A servomotor drives the worm of a rotary table through a 1.5:1 spur pair, and its shaft needs the small gear. The mating gear has 45 teeth of module 1.5 at 56.25 mm centre distance. Measured back from the motor shaft's free end, its teeth lie 0.5 to 10.5 mm. The shaft is 16 mm across and 35 mm long, with a 5 × 5 mm key and a plain end without thread or shoulder. The gear room around it is 52 mm across and ends 1 mm beyond the shaft, and the motor goes in through a 70 mm bore with the pinion already fitted. Peak torque is 3.6 N m, reversing, in grease. One goes into each of 300 tables a year.

The ratio gives 30 teeth and 48 mm over the tips. That leaves 2 mm to the room's wall and passes the 70 mm bore easily. The load is small: 3.6/0.0225 = 160 N at the teeth. Reversing contact still wears soft flanks, so the pinion is 16MnCr5, turned, broached, hobbed, case-hardened and ground.

The teeth are 11 mm wide for a 10 mm mate, so they cover it with 0.5 mm to spare at either end.

Nothing on the shaft stops the pinion from sliding, so it needs its own lock. A hub of 25 mm diameter and 12 mm length stands behind the teeth, with an M4 set screw at right angles to the key. There the wall is 4.5 mm, enough for a 4 mm long screw; above the key slot it would be only 2.2 mm. The screw needs thread locker.

The part in CadQuery (millimetres):

```python
"""Rotary pinion."""

from math import acos, cos, pi, radians, sin, tan
import cadquery as cq

EDGE = 0.5
BACKLASH = 0.06
ROTARY_SPURS = (1.5, 30)
KEY = (5, 12)
MOTOR_SHAFT = (16, 35)
PINION_W, PINION_HUB = 11, (25, 12)


def toothed(module, teeth, start, width):
    """Hobbed teeth: 20 degree involute, a tooth on +x."""
    pitch = module * teeth / 2
    base, root, top, step = pitch * cos(radians(20)), pitch - 1.25 * module, pitch + module, 2 * pi / teeth

    def involute(r):
        a = acos(min(base / r, 1))
        return tan(a) - a

    def half(r):
        return (pi / 2 - BACKLASH / module) / teeth + involute(pitch) - involute(r)

    def spot(r, a):
        return (r * cos(a), r * sin(a))

    radii = [top - 1.95 * module * k / 4 for k in range(4, -1, -1)]
    foot = half(radii[0]) + 0.15 * module / root

    profile = cq.Workplane("XY", origin=(0, 0, start)).moveTo(*spot(root, -foot))
    for a in (k * step for k in range(teeth)):
        rise = [spot(r, a - half(r)) for r in radii]
        fall = [spot(r, a + half(r)) for r in reversed(radii)] + [spot(root, a + foot)]
        profile = (
            profile.spline(rise, includeCurrent=True)
            .lineTo(*fall[0])
            .spline(fall[1:], includeCurrent=True)
            .lineTo(*spot(root, a + step - foot))
        )
    return profile.close().extrude(width)


def keyway_reach(bore_d):
    return bore_d / 2 + 2.3  # DIN 6885, 5 x 5


bore, (hub_d, hub_length) = MOTOR_SHAFT[0], PINION_HUB
length = PINION_W + hub_length

hub = (
    cq.Workplane("XY", origin=(0, 0, -length))
    .circle(hub_d / 2)
    .extrude(hub_length)
    .faces("<Z")
    .edges()
    .chamfer(EDGE)
)
shaft = cq.Workplane("XY", origin=(0, 0, -length - 1)).circle(bore / 2).extrude(length + 2)
keyway = cq.Workplane("XY").box(keyway_reach(bore), KEY[0], 60, centered=(False, True, True))
set_screw = (
    cq.Workplane("XZ", origin=(0, hub_d / 2, -PINION_W - hub_length / 2))
    .circle(4 / 2)
    .extrude(8)
)

result = (
    toothed(*ROTARY_SPURS, -PINION_W, PINION_W)
    .union(hub)
    .cut(shaft)
    .edges("%CIRCLE")
    .edges(cq.selectors.RadiusNthSelector(0))
    .chamfer(EDGE)
    .cut(keyway)
    .cut(set_screw)
)
```
